Design the beam that carries the drive of a transfer switch, 150 a year. Positions are x from the cabinet's middle (right positive) and height z, in mm, on a mounting plane 600 behind the cabinet's front.

In front of the plane:
- side members: M10 at x ±478, z 440 and 640
- two uprights: M8 at x ±157, z 419, 525 and 617
- the drive's four 32 mm pillars: M10 at (−102.4, 579.0), (−44.3, 660.4), (−41.3, 535.4) and (16.8, 616.8)

Behind the beam, a copper earth bar shares the right-hand M10 bolts and turns rearward at z 400. All these joints also carry earth current.

The drive weighs about 40 kg, centred 220 mm ahead of the plane, and can twist the beam by 280 N·m about a front-to-back axis.

Room: a panel ends at z 368, live copper starts at z 847, and cabinet posts stand at x ±524.

Everything but the earth bar bolts to one plane, so the beam is a wide channel with a flat web in front and its flanges behind. I fold it from 10 mm S235: 996 mm long, 328 mm high, flanges 65 mm deep. It starts at z 370, just above the panel.

The drive hangs forward and tries to rock the web with 40 × 9.81 × 0.22 = 86 N·m. The flanges stiffen its top and bottom edges against that. The lower one ends at z 380, 20 mm below the earth bar's turn.

The pillars form a 75 × 100 mm rectangle, so each bolt is 62.5 mm from its centre. The twist puts 280 / (4 × 0.0625) = 1120 N on each, which is little for M10.

The inside bend radius is 16 mm. The web's rear is then flat up to z 672, and the flanged head of the highest pillar bolt reaches 671. Holes close to a bend are drilled after folding, so that they stay round. The joint faces are masked from the powder coat.

The part in CadQuery (millimetres):

```python
"""Operator beam."""

import math
import cadquery as cq

PANEL_Z1 = 368
BAR_X = 498
BAR_BOLT_X = 478
UPRIGHT_BOLT_X = 157
BEAM_Z0, BEAM_Z1, BEAM_T, BEAM_END_Z, BEAM_MID_Z = PANEL_Z1 + 2, 698, 10, (440, 640), (419, 525, 617)
OPERATOR_AT = (-228, 380, 730)
SLANT = 35.5
PILLARS = [(s, t) for s in (190, 265) for t in (-50, 50)]

BEAM_DEPTH = 65
BEND_R = 16  # inside radius

slant = math.radians(SLANT)
feet = [
    (
        OPERATOR_AT[0] + s * math.cos(slant) + t * math.sin(slant),
        OPERATOR_AT[2] - s * math.sin(slant) + t * math.cos(slant),
    )
    for s, t in PILLARS
]

inside = (
    cq.Workplane("XY", origin=(0, BEAM_T, BEAM_Z0 + BEAM_T))
    .box(2 * BAR_X, BEAM_DEPTH - BEAM_T, BEAM_Z1 - BEAM_Z0 - 2 * BEAM_T, centered=(True, False, False))
    .edges("|X and <Y")
    .fillet(BEND_R)
)

part = (
    cq.Workplane("XY", origin=(0, 0, BEAM_Z0))
    .box(2 * BAR_X, BEAM_DEPTH, BEAM_Z1 - BEAM_Z0, centered=(True, False, False))
    .edges("|X and <Y")
    .fillet(BEND_R + BEAM_T)
    .cut(inside)  # flanges
    .copyWorkplane(cq.Workplane("XZ"))
    .pushPoints([(x, z) for x in (-BAR_BOLT_X, BAR_BOLT_X) for z in BEAM_END_Z] + feet)
    .hole(11, BEAM_T)
    .copyWorkplane(cq.Workplane("XZ"))
    .pushPoints([(x, z) for x in (-UPRIGHT_BOLT_X, UPRIGHT_BOLT_X) for z in BEAM_MID_Z])
    .hole(9, BEAM_T)
)

result = part
```
